Warning lamps on a motorcycle's instrument cluster shine through pairs of round holes, each 11.3 mm across and 22.5 mm apart, in a floor 2 mm thick. One piece must close both holes of a pair against rain and pass the light. It lies behind the floor, where a plate 2.0 mm further back holds it down; behind each hole that plate has a tube 14.4 mm wide with a 1.7 W bulb, whose tip is 9.5 mm from the floor's rear face. A screw post 7.8 mm across stands 13 mm below the line of the holes, near their middle. Each cluster has two pairs, so 40,000 pieces are needed a year.

One strip serves both holes, so there is a single piece to place and seal. It is 37.5 mm long, 15 mm wide and 2 mm thick, which fills the space under the plate. Its lower edge passes the screw post with 1.6 mm to spare.

Two round windows, 11 mm across, stand 2 mm forward into the holes and finish flush with the front. Left solid they would be 4 mm thick and would sink in the mould. An 8 mm recess from behind brings each down to 1.6 mm, close to the strip's own wall. The windows leave a gap of 0.15 mm all round in their holes, so the strip is bedded on the floor in a bead of sealant, which keeps the rain out.

The material is amber polycarbonate, injection moulded. It keeps its shape in the warmth of a closed lamp tube better than acrylic does. The strip's ends are round, and it is gated on its long edge, which the floor hides.

CAD program (FreeCAD, mm):

```python
"""Lamp lens."""

import FreeCAD as App
import Part
from FreeCAD import Vector

WALL = 2
LAMP_PITCH = 22.5

windows = [Vector(s * LAMP_PITCH / 2, 0, 0) for s in (-1, 1)]

x = LAMP_PITCH / 2
r = 15 / 2
outline = Part.Wire([
    Part.LineSegment(Vector(-x, -r, 0), Vector(x, -r, 0)).toShape(),
    Part.Arc(Vector(x, -r, 0), Vector(x + r, 0, 0), Vector(x, r, 0)).toShape(),
    Part.LineSegment(Vector(x, r, 0), Vector(-x, r, 0)).toShape(),
    Part.Arc(Vector(-x, r, 0), Vector(-x - r, 0, 0), Vector(-x, -r, 0)).toShape(),
])
plate = Part.Face(outline).extrude(Vector(0, 0, WALL))

lenses = [Part.makeCylinder(11 / 2, WALL, p - Vector(0, 0, WALL)) for p in windows]
holes = [Part.makeCylinder(8 / 2, WALL + 0.4, p - Vector(0, 0, 0.4)) for p in windows]

result = plate.multiFuse(lenses).cut(holes).removeSplitter()
Part.show(result)
```
